- Swings across the corner of a standing rack and keeps 13 film frames from sliding out; a finger opens it.
- Datum: the hinge axis, with x into the rack, y toward the loading end, z from the base. Angles count from x.
- Lower bearing: a cup of 2.6 bore, open downward, mouth at z 11.5, floor at z 16.5.
- Upper bearing: a block of 2.6 bore, top at z 189, with an 8.4 countersunk mouth; the hole runs on below it to z 173.5.
- Frames: rim radius 148 about x 141.4, y −123, from z 13 to 166.6.
- Shut: a stop holds the arm at −48 degrees, and a pushed frame must not open it. Open: it lies back along the outer wall at about 263 degrees.
- It should pinch the bearings with about 12 N, and come off by hand.
- Load: 43 N spread over 152 mm of height.
- Wet cleaning, no grease. 1,000 yearly.

One wire can be hinge, arms and barrier at once. I bend it on a CNC bender, in one plane, with one R5 radius throughout. The shape drawn is the fitted one; the pinch comes from bending the free post 15 degrees out of straight.

The post stands 38 mm from the axis. At −48 degrees its surface is 0.5 mm from the rims and 9 degrees past centre, so a sliding frame pushes it onto its stop. The arms lie at z 6.5 and z 190.25, outside the frames' path. The 10 mm ends point at each other; after the bend, 5 mm of straight wire fills the cup's depth.

The wire is 2.5 mm. The load's moment is 43 × (184/4 − 152/8) = 1,160 N·mm; over a section modulus of 1.53 mm³ that is 760 MPa. This calls for hard 301 spring wire. A pull of about 40 N at mid-post would probably bend it, which I accept for a slim barrier.

The part in FreeCAD (millimetres):

```python
"""Gate."""

import FreeCAD as App
import Part
from FreeCAD import Vector

COVER_Z = 182
WIRE_D = 2.5
WIRE_R = 5
GATE_ARM = 38
GATE_RECESS = 10
GATE_END = 10
GATE_STANDOFF = 3.5
BLOCK_H = 7
GATE_Z = (GATE_RECESS - GATE_STANDOFF, COVER_Z + BLOCK_H + WIRE_D / 2)

low, high = GATE_Z
points = [Vector(x, 0, z) for x, z in (
    (0, low + GATE_END), (0, low), (GATE_ARM, low), (GATE_ARM, high), (0, high),
    (0, high - GATE_END))]

# Centre line of the wire, with a bend of WIRE_R at each corner
edges = []
start = points[0]
for before, corner, after in zip(points, points[1:], points[2:]):
    bend_start = corner + (before - corner).normalize() * WIRE_R
    bend_end = corner + (after - corner).normalize() * WIRE_R
    centre = bend_start + bend_end - corner
    bend_mid = centre + (corner - centre).normalize() * WIRE_R
    edges.append(Part.LineSegment(start, bend_start).toShape())
    edges.append(Part.Arc(bend_start, bend_mid, bend_end).toShape())
    start = bend_end
edges.append(Part.LineSegment(start, points[-1]).toShape())
path = Part.Wire(edges)

profile = Part.Wire([Part.makeCircle(WIRE_D / 2, points[0], Vector(0, 0, 1))])
gate = path.makePipeShell([profile], True, False)

result = gate
Part.show(result)
```
